A servo's overload clutch presses a sliding gear against this pinion, which drives the output. Datum: the plane where the two meet; z points to the pinion's teeth.

- Turns on a fixed 1 mm pin, at about 260 rpm, greased.
- Drives a 24-tooth gear, module 0.4, 6.5 mm away, between z 0.9 and 4.1. A stop lies at 4.25; below, the part rests at z −3.4 on another gear, which turns on the same pin.
- The sliding gear lies below z 0. Its face is free for clutch teeth between radii 2.5 and 3.5 mm and will be cut to suit.
- That gear slides on a brass sleeve, 2.5 mm bore, from z −3.4 to 0, countersunk to 2.9 mm at its far end. This part must hold the sleeve for good.
- The spring between them gives 7.4 N closed and 5.3 N more per mm, with 0.45 mm of travel left.
- The clutch teeth alone should let go at about 27 N·mm, with a friction of 0.1.

Make 30,000 a year.

The slip torque shapes the clutch teeth. Six dogs 0.25 mm high, with 40° ramps, lift the spring to 7.4 + 5.3 × 0.25 = 8.7 N. At a mean radius of 3 mm they let go at 8.7 × 3 × tan 45.7° = 27 N·mm, and 0.2 mm of spring travel remains. The dogs widen with the radius, so that their ramps bear along the whole length.

They hang from a disc 7 mm across and 0.7 mm thick, which passes 0.2 mm under the output gear. Above it stand eight teeth. Their profile is shifted by 0.4 modules against undercut, and 0.76 mm of wall remains between root and bore.

A 2.48 mm stem fills the sleeve. Once gear, spring and sleeve are on, its end is staked hot into the countersink, which saves a fastener where there is no room for one. Acetal suits the moulded fine teeth and the running bore.

CAD program (CadQuery, mm):

```python
"""Clutch pinion, drawn as staked. As moulded, its stem is straight and 0.05 mm longer, which makes the head."""

import math
import cadquery as cq

STAGES = [(0.2, 9, 31), (0.25, 9, 43), (0.3, 11, 32), (0.4, 8, 24)]
PRESSURE_ANGLE, SHIFT, PINION_ADDENDUM, TIP_CLEARANCE = 20, 0.4, 0.95, 0.2  # the last three in modules
BACKLASH = 0.05  # comes off the wheels' teeth; damp nylon takes up 0.015 of it
MOTOR_CENTRES, GEAR_CENTRES = 4, 6.5
RUN = 0.04
FIRST_Z = 17.45
FIRST_H = 2.2
OUTPUT_Z, OUTPUT_FACE = 23.95, 3.2
CLUTCH_PIN_D = 1
BUSH_EDGE = 0.15
SLEEVE_Z = FIRST_Z + FIRST_H
SLEEVE_FLANGE_H = 0.3
STEM_D, STAKE_D = 2.48, 2.9  # the pinion's stem is staked into the sleeve's countersink
SPRING_L = 2.5
SPRING_Z = SLEEVE_Z + SLEEVE_FLANGE_H
CLUTCH_WEB = 0.6
DISC_D = 7
DISC_T = 0.7
DISC_Z = SPRING_Z + SPRING_L + CLUTCH_WEB
SLEEVE_L = DISC_Z - SLEEVE_Z
DOGS, DOG_R0, DOG_R1, DOG_H, DOG_TIP, DOG_RAMP = 6, 2.6, 3.4, 0.25, 0.7, 40  # tip and ramp at the mean radius


def polar(radius, angle):
    return radius * math.cos(angle), radius * math.sin(angle)


def gear_radii(stage):
    """Profile shift, tip radius and root radius of a stage's pinion and of its wheel; the wheel's shift suits the centres."""
    module, small, large = STAGES[stage]
    centres = GEAR_CENTRES if stage else MOTOR_CENTRES
    shift = centres / module - (small + large) / 2 - SHIFT
    pinion_tip, wheel_tip = module * (small / 2 + SHIFT + PINION_ADDENDUM), module * (large / 2 + shift + 1)
    room = centres - TIP_CLEARANCE * module
    return (SHIFT, pinion_tip, room - wheel_tip), (shift, wheel_tip, room - pinion_tip)


def teeth_sketch(stage, pinion, z=0):
    """Involute teeth with round roots; the first tooth points along +x."""
    module, count = STAGES[stage][0], STAGES[stage][1 if pinion else 2]
    shift, tip, root = gear_radii(stage)[0 if pinion else 1]
    alpha, step = math.radians(PRESSURE_ANGLE), 2 * math.pi / count
    base, thinning = module * count / 2 * math.cos(alpha), 0 if pinion else BACKLASH / module
    foot = max(base, root + 0.35 * module)

    def half(radius):
        roll = math.acos(base / radius)
        return (math.pi / 2 + 2 * shift * math.tan(alpha) - thinning) / count + math.tan(alpha) - alpha - math.tan(roll) + roll

    flank = [(r, half(r)) for r in (foot, 0.6 * foot + 0.4 * tip, tip)]
    teeth = cq.Workplane("XY", origin=(0, 0, z)).moveTo(*polar(foot, -half(foot)))
    for turn in (k * step for k in range(count)):
        rising, falling = ([polar(r, turn + side * a) for r, a in flank] for side in (-1, 1))
        teeth = (
            teeth.threePointArc(rising[1], rising[2])
            .threePointArc(polar(tip, turn), falling[2])
            .threePointArc(falling[1], falling[0])
            .threePointArc(polar(root, turn + step / 2), polar(foot, turn + step - half(foot)))
        )
    return teeth.close()


def dog(z, grow=0):
    """One clutch tooth that hangs under height z; it widens with the radius, so that its ramps bear along their whole length."""
    run, mean = 1 / math.tan(math.radians(DOG_RAMP)), (DOG_R0 + DOG_R1) / 2
    root, height = DOG_TIP / 2 + DOG_H * run, DOG_H + grow / 2

    def section(radius):
        wide, narrow = root * radius / mean, (root - height * run) * radius / mean
        return [(-wide, z), (-narrow, z - height), (narrow, z - height), (wide, z)]

    inner, outer = DOG_R0 - grow, DOG_R1 + grow
    return (
        cq.Workplane("YZ", origin=(inner, 0, 0))
        .polyline(section(inner)).close()
        .workplane(offset=outer - inner)
        .polyline(section(outer)).close()
        .loft(ruled=True)
    )


staked = True

tooth, bore, head = dog(0), (CLUTCH_PIN_D + RUN) / 2, (STAKE_D - STEM_D) / 2
spare = head * head * (STEM_D / 2 + head / 3) / (STEM_D ** 2 / 4 - bore * bore)
end = -SLEEVE_L if staked else -SLEEVE_L - spare

pinion = cq.Workplane("XY").circle(DISC_D / 2).extrude(DISC_T)
pinion = pinion.union(teeth_sketch(3, True, DISC_T).extrude(OUTPUT_Z + OUTPUT_FACE - DISC_Z - DISC_T))
for k in range(DOGS):
    pinion = pinion.union(tooth.rotate((0, 0, 0), (0, 0, 1), k * 360 / DOGS))
pinion = pinion.union(cq.Workplane("XY").circle(STEM_D / 2).extrude(end))
if staked:
    pinion = pinion.union(cq.Workplane(obj=cq.Solid.makeCone(STAKE_D / 2, STEM_D / 2, head, pnt=cq.Vector(0, 0, end))))
pinion = pinion.faces(">Z").workplane(origin=(0, 0, 0)).hole(2 * bore)
pinion = pinion.faces("<Z").edges(cq.selectors.RadiusNthSelector(0)).chamfer(BUSH_EDGE)

result = pinion
```
